A plain bearing is needed where a pool robot's rear roller sits in its chassis. It must go in from the rear together with the roller, without tools. Distances run outboard from the roller's flange.

- Journal: acetal, 20 mm at the flange, tapering by 0.6° a side, 23.5 long. A wheel hub follows it.
- Chassis arm: a round seat of 26.75 mm, open to the rear through a neck 25.6 wide. Its outer face is at 10.7. Seat and neck are measured there, and narrow inboard by 0.6° a side.
- The bearing must not slide inboard through the arm.
- Room outboard of the arm: 55 mm across, inside the wheel.
- Load: up to 350 N from the track, forward, at 31 outboard. The roller itself keeps the journal square.
- Speed: 50 rpm.
- Lubricated only by pool water, with some sand. 60,000 a year.

With water as the only lubricant, I choose moulded acetal. The bearing is 22.9 mm long, which leaves 0.3 mm at each end of the journal. Over 20 × 22.9 mm, 350 N is 0.8 MPa on average, at a sliding speed of 0.05 m/s. The load sits outboard, so the edge sees more, and acetal on acetal needs a wear test.

The bore follows the journal's taper with 0.3 mm of play, which also gives the mould its draft. In the seat the bushing measures 26.6 mm over twelve ribs at the flange, and tapers with the seat. That is 1 mm more than the neck, so it clicks in, and the track's forward pull keeps it there. The ribs reach the seat while the wall stays near 2 mm.

A 32 mm flange lies 0.2 mm outside the arm's face and stops it from sliding inboard.

CAD program (CadQuery, mm):

```python
"""Rear bushing. z points outboard; z = 0 is its inboard end, 0.3 outboard of the roller's flange. ROLLER_END_X and LIP_X count from the robot's middle."""

import math
import cadquery as cq

RIB_DRAFT = 0.6  # ribs and bore
RUNNING_PLAY = 0.3
FLANGE_THICK = 3
JOURNAL_D = 20
JOURNAL_LONG = 23.5
ROLLER_END_X = 154.8
REAR_BUSH_D, REAR_BUSH_RIBS = 26.6, 12
LIP_X = 168.5


def tan(degrees):
    return math.tan(math.radians(degrees))


flange, long = LIP_X + 0.2 - ROLLER_END_X - FLANGE_THICK - RUNNING_PLAY, JOURNAL_LONG - 2 * RUNNING_PLAY
bore = (JOURNAL_D + RUNNING_PLAY) / 2

bush = (
    cq.Workplane("XZ")
    .polyline([
        (bore, 0), (12.2, 0), (12.35, flange), (16, flange), (16, flange + 2),
        (12.35, flange + 2), (12.2, long), (bore - long * tan(RIB_DRAFT), long),
    ])
    .close()
    .revolve(360, (0, 0), (0, 1))
)

# each rib narrows on all four sides from the flange down to z = 0
rib_long, rib_wide = REAR_BUSH_D / 2 - 11, 2.2
narrowing = 2 * flange * tan(RIB_DRAFT)
rib = (
    cq.Workplane("XY", origin=(11 + rib_long / 2, 0, 0))
    .rect(rib_long - narrowing, rib_wide - narrowing)
    .workplane(offset=flange)
    .rect(rib_long, rib_wide)
    .loft(ruled=True)
)
for k in range(REAR_BUSH_RIBS):
    bush = bush.union(rib.rotate((0, 0, 0), (0, 0, 1), 360 / REAR_BUSH_RIBS * k))

result = bush
```
